The tilting head of a glass lifter has two upright plates, one on each side of its centre plane, that join its tilt pivot, its pair of tilt links and its swing joint. From the tilt axis, with x toward the glass, each plate meets a 45 mm boss on the axis, a 25 mm link pin with a 6 mm key at x 36 and 104 mm up, and two level plates whose facing sides lie 6 and 114 mm up and start at x 100; a 50 mm upright boss is centred at x 165, and each plate has the room from 15 to 28 mm off the centre plane. At worst, with the tilt cylinder stalled, the links load each plate with 33 kN, outdoors, and 300 are needed a year.

All the joints lie in one plane, so a flat 12 mm S355 plate does the job and leaves 1 mm to the link beside it. It is laser-cut, and its outline is drawn tight round the joints: a 40 mm radius round the boss, 30 mm round the link pin, and a square end 108 mm high that fits between the level plates. They are welded along its edges from x 100 to 140, and it stops there to clear the upright boss.

At the pin, 33 kN on 25 × 12 mm is 110 MPa of bearing pressure, under a third of yield. The eye has 17.5 mm of metal round the hole, less 2.8 mm at the keyway.

A 6.2 mm keyway keeps the pin from turning in the plate, so the wear stays in the links' bushes. The boss's hole is 45.3 mm, for welding. The pin's hole is reamed through both plates afterwards, because welding would pull them out of line.

The model, in FreeCAD:

```python
"""Head lug, drawn lying flat: the tilt axis is the z axis, x points toward the glass and y up; one face lies on z = 0."""

import math
import FreeCAD as App
import Part
from FreeCAD import Vector

PLATE = 12
SLIP = 0.3  # a tube in the cut hole that it is welded into
EYE_R = 30
LINK_EYE = (36, 104)
HEAD_AXIS = 60
LUG_HALF, LUG_FRONT, QUADRANT_BACK = 54, 140, 100
LUG = [(0, 0, 40), (QUADRANT_BACK, HEAD_AXIS - LUG_HALF, 0), (LUG_FRONT, HEAD_AXIS - LUG_HALF, 0), (LUG_FRONT, HEAD_AXIS + LUG_HALF, 0),
       (QUADRANT_BACK, HEAD_AXIS + LUG_HALF, 0), (*LINK_EYE, EYE_R)]
SMALL_PIN = 25
KEYWAY = (6.2, 2.8)  # in the plates: width and depth
BOSS = {40: 70, 30: 50, 25: 45}


def polar(r, degrees, about=(0, 0)):
    return Vector(about[0] + r * math.cos(math.radians(degrees)), about[1] + r * math.sin(math.radians(degrees)), 0)


def heading(a, b):
    return math.degrees(math.atan2(b[1] - a[1], b[0] - a[0]))


def belt(circles):
    """The outline that runs anticlockwise round circles (x, y, r); r = 0 is a corner."""
    runs = []
    for a, b in zip(circles, circles[1:] + circles[:1]):
        out = heading(a, b) - math.degrees(math.acos((a[2] - b[2]) / math.dist(a[:2], b[:2])))
        runs.append((polar(a[2], out, a), polar(b[2], out, b), out))
    edges = []
    for before, run, circle in zip(runs[-1:] + runs, runs, circles):
        if circle[2]:
            middle = before[2] + (run[2] - before[2]) % 360 / 2
            edges.append(Part.Arc(before[1], polar(circle[2], middle, circle), run[0]).toShape())
        edges.append(Part.LineSegment(run[0], run[1]).toShape())
    return Part.Face(Part.Wire(edges))


def hole(d, x, y):
    return Part.makeCylinder(d / 2, PLATE + 2, Vector(x, y, -1))


def keyed_hole(d, x, y):
    """Pin hole in a plate, with a keyway along x."""
    keyway = Part.makeBox(d / 2 + KEYWAY[1], KEYWAY[0], PLATE + 2, Vector(x, y - KEYWAY[0] / 2, -1))
    return hole(d, x, y).fuse(keyway)


lug = belt(LUG).extrude(Vector(0, 0, PLATE))
lug = lug.cut(hole(BOSS[SMALL_PIN] + SLIP, 0, 0))
lug = lug.cut(keyed_hole(SMALL_PIN, *LINK_EYE))

result = lug.removeSplitter()
Part.show(result)
```
